- Closes the rear of a vacuum gauge's sensor chamber and passes five wires out of it, insulated and gas-tight.
- Datum: centre of the chamber's rear face; z into the vacuum, y up. Millimetres.
- Chamber, stainless 316L: 17.94 bore, 0.8 deep, then 17 bore.
- Nickel-alloy wires, 1.0 thick, at (x, y): (0, 5.77), (±3.70, −0.64), (±2.5, −5.1). They stay bare from z 5.5 for solder joints.
- A glass tube, 2.1 outside, 1.1 inside and 3 long, is fused round each wire.
- The chamber joint is made afterwards and must spare glass and solder its heat.
- Thermometer, 2 by 2.3, flat on the air side at (0, −3.4). Circuit board at z −2.5.
- 5 bar absolute inside, no rupture at 10; gauge leak limit 1e-9 mbar·l/s helium; up to 80 °C.
- No plastic, grease or zinc.
- 10,000 a year.

Glass seals and a late, gas-tight joint to a 316L chamber call for a weldable steel that shrinks more than glass on cooling. Stainless 304L does both. The part is turned, and its five holes are drilled in a jig.

It is a cup, open to the air side. A 17.9 mm lip, 0.8 mm deep, is welded into the chamber's seat. Its 0.25 mm chamfer leaves 0.55 mm touching the seat. At 10 bar the weld carries 1 MPa × π/4 × 17.94² = 253 N on π × 17.9 × 0.55 = 31 mm², or 8.2 MPa. Between lip and disc the wall is only 0.8 mm thick, which slows the weld's heat on its way to glass and solder.

The disc is 2.5 mm thick and ends at z 5, clear of the solder joints. The holes are 2.2 mm, and each glass tube just fills its seat once melted: (2.1² − 1.1²) × 3 = (2.2² − 1.0²) × 2.5. At least 2.4 mm of steel remains between holes and 1.4 mm to the rim, so every seal has its own ring to compress it. The cup's flat floor takes the thermometer.

The model, in OpenSCAD:

```openscad
// Header.

$fn = 96;

CORNER_CLEAR = 0.25;  // a chamfer that clears the tool's radius in the mating corner
HEADER_D = 16.6;
HEADER_L = 5;
HEADER_T = 2.5;
CUP_D = 15;
WELD_LIP_D = 17.9;
SEAT_L = 0.8;  // the weld melts the lip's whole seat
SEAL_D = 2.2;
PIN_D = 1;
WIRE_BITE = 0.02;
FILAMENT_PIN = [2.5, -5.1];
SUPPORT_PIN = [-2.5, -5.1];
CELL_D = 12;
CELL_UP = 1.5;
GAP_D = 8;
LEAD_D = 0.5;
LEAD_R = (CELL_D + GAP_D) / 4;
LEAD_WAYS = [for (a = [0, 120, 240]) [-sin(a), cos(a)]];  // directions of the three upper wires, which lead to a pressure cell in the chamber
CELL_PIN_R = LEAD_R - (LEAD_D + PIN_D) / 2 + WIRE_BITE;
CELL_PINS = [for (way = LEAD_WAYS) CELL_PIN_R * way + [0, CELL_UP]];
FEEDTHROUGHS = concat(CELL_PINS, [FILAMENT_PIN, SUPPORT_PIN]);
eps = 0.01;

module weld_lip() {
    hull() {
        cylinder(d = WELD_LIP_D, h = SEAT_L - CORNER_CLEAR);
        cylinder(d = WELD_LIP_D - 2 * CORNER_CLEAR, h = SEAT_L);
    }
}

module header() {
    difference() {
        union() {
            weld_lip();
            cylinder(d = HEADER_D, h = HEADER_L);
        }
        // the thin cup keeps the weld's heat from glass and solder
        translate([0, 0, -eps])
            cylinder(d = CUP_D, h = HEADER_L - HEADER_T + eps);
        for (p = FEEDTHROUGHS)
            translate([p[0], p[1], -eps])
                cylinder(d = SEAL_D, h = HEADER_L + 2 * eps);
    }
}

header();
```
